Design the strip that backs the glued seam between the upper and lower body shells of a small unmanned aircraft, and lines the two up while the adhesive sets. One goes on each side, 600 a year.

Measure from the body's centreline and the seam's height. The shells' inner faces lie 166 mm out at the seam, 163.5 mm out at 12.5 mm above it, and about 154 mm out at 7 mm below it. This section is constant along the whole length. The strip starts at the firewall's front face, station 277. It must stop clear of a 40 mm steel tube that crosses the body at station 1310. Frames along the way can be notched for it, up to 12.8 mm above the seam. The load is the seam's own shear and peel, in flight and in belly landings.

Because the body's section does not change here, the strip can be one straight moulding. I saw it from spruce, which is light, bonds well and comes in this length.

Its outer side has a flat face for each shell, with a knuckle 1 mm above the seam. The upper shell is nearly straight there and beds with only a thin glue line. The belly shell is curved and stands off its face, by 0.6 mm at the seam and up to 0.9 mm just below it. So the strip as drawn does not line the belly's rim up: clamped in against the strip before the adhesive sets, the rim would leave a step in the seam. The lower face must get one more corner, level with the seam and 165.5 mm out from the centreline. The rim then beds on that corner with a thin glue line and can be clamped to it. Between the corner and the foot the belly still stands off by up to 0.5 mm, which takes a gap-filling polyurethane adhesive. It reaches 12.5 mm up and 7 mm down, which gives both skins a land. The top is 5 mm thick and the foot tapers to 2 mm.

The length is 1,008 mm: from the firewall to station 1285, which leaves 5 mm to the crossing tube. With the same section from end to end, a strip turned round fits the other side, so there is one part and no left or right.

CAD program (build123d, mm):

```python
"""Aft chine strip, drawn on the port side. x runs forward from the middle of its length, which is station 781."""

import math
from build123d import *

NOSE_SEAM = 2360
NOSE_TIP = 2700
HALF_WIDTH, BACK_HEIGHT, BELLY_DEPTH, CHIN_DEPTH = 168, 170, 28, 69
NOSE_START, CHIN_START, CHIN_X = 2150, 1780, 2250
PLAN_LINE = [[(NOSE_START, HALF_WIDTH), (2360, HALF_WIDTH), (2620, 100), (NOSE_TIP, 8)]]
BACK_LINE = [[(NOSE_START, BACK_HEIGHT), (2420, BACK_HEIGHT), (2570, 100), (NOSE_TIP, 5)]]
KEEL_LINE = [[(CHIN_START, BELLY_DEPTH), (2020, BELLY_DEPTH), (2110, CHIN_DEPTH), (CHIN_X, CHIN_DEPTH)],
             [(CHIN_X, CHIN_DEPTH), (2400, CHIN_DEPTH), (2600, 25), (NOSE_TIP, 4)]]
BACK, BELLY = 1, -1
SECTION = {BACK: [(1, 0), (0.86, 0.66), (0.68, 1), (0, 1)],  # from the chine to the middle, in shares of width and height
           BELLY: [(1, 0), (0.93, 0.45), (0.62, 1), (0.22, 1)]}  # flat underneath, to land on
BODY_WALL = 1.7
HATCH = (1770, 2150, 135)  # aft end, front end, height of the sill
SPIGOT_L = 40
LIP_X = (NOSE_SEAM + SPIGOT_L / 2, 2650)
FIREWALL_X, FIREWALL_T = 265, 12  # its aft face
CHINE_TOP, KNUCKLE_Z, CHINE_FOOT, CHINE_W, CHINE_TOE = 12.5, 1, 0.25, 5, 2  # the strips behind the shells' seam; the foot is a share of the belly's depth
CHINE_X = [(FIREWALL_X + FIREWALL_T, 1285), (1335, CHIN_START), (CHIN_START, HATCH[1]), (HATCH[1], LIP_X[0])]  # the crossing tube passes between the first two
GLUE = 0.05


def bezier(curve, t):
    weights = ((1 - t) ** 3, 3 * t * (1 - t) ** 2, 3 * t * t * (1 - t), t ** 3)
    return Vector(*(sum(w * p[i] for w, p in zip(weights, curve)) for i in (0, 1)))


def heading(curve, t):
    return (bezier(curve, t + 1e-5) - bezier(curve, t - 1e-5)).normalized()


def left_of(curve, t):
    return Vector(0, 0, 1).cross(heading(curve, t))


def where(curve, value, axis=0):
    """The parameter at which a rising curve reaches this value."""
    low, high = 0, 1
    for _ in range(36):
        middle = (low + high) / 2
        low, high = (middle, high) if tuple(bezier(curve, middle))[axis] < value else (low, middle)
    return low


def height(line, x):
    curve = next((c for c in line if x <= c[3][0]), line[-1])
    return bezier(curve, where(curve, x)).Y


def parallel(curve, by):
    """The curve that runs to the left of this one, by so much at its start, middle and end."""
    a, middle, b = (bezier(curve, t) + left_of(curve, t) * d for t, d in zip((0, 0.5, 1), by))
    u, v, rest = heading(curve, 0), -heading(curve, 1), (middle - (a + b) / 2) * 8 / 3
    handles = a + u * rest.cross(v).Z / u.cross(v).Z, b + v * u.cross(rest).Z / u.cross(v).Z
    return [(p.X, p.Y) for p in (a, *handles, b)]


def body_curve(x, half, wall=0):
    """The port side of the back or the belly at station x, so far under the skin's outside."""
    def outside(station):
        w, h = height(PLAN_LINE, station), height(BACK_LINE if half == BACK else KEEL_LINE, station)
        return [(w * y, h * z) for y, z in SECTION[half]]
    curve, behind = outside(x), outside(x - 1)
    if wall:
        curve = parallel(curve, [wall * math.hypot(1, left_of(curve, t).dot(bezier(curve, t) - bezier(behind, t))) for t in (0, 0.5, 1)])
    return [(y, half * z) for y, z in curve]


def inside_skin(x, z, gap=GLUE):
    """Half the width of the room at station x and height z."""
    half = BACK if z > 0 else BELLY
    curve = [(y, half * h) for y, h in body_curve(x, half, BODY_WALL + gap)]
    return bezier(curve, where(curve, half * z, axis=1)).X


def chine_corners(x, top, foot, gap=GLUE):
    """Where a strip behind the port seam lies on the back, at the knuckle, and on the belly."""
    return [(inside_skin(x, top, gap), top), (inside_skin(x, KNUCKLE_Z, gap), KNUCKLE_Z), (inside_skin(x, foot), foot)]


def chine_outline(x):
    top, knuckle, foot = chine_corners(x, CHINE_TOP, -height(KEEL_LINE, x) * CHINE_FOOT)
    return [top, (top[0] - CHINE_W, top[1]), (foot[0] - CHINE_TOE, foot[1]), foot, knuckle]


def cross_section(x, outline):
    with BuildSketch() as section:
        Polygon(*outline, align=None)
    return Plane.YZ.offset(x) * section.sketch


k = 0

with BuildPart() as strip:
    extrude(cross_section(0, chine_outline(CHINE_X[k][0])), amount=(CHINE_X[k][1] - CHINE_X[k][0]) / 2, both=True)

result = strip.part
```
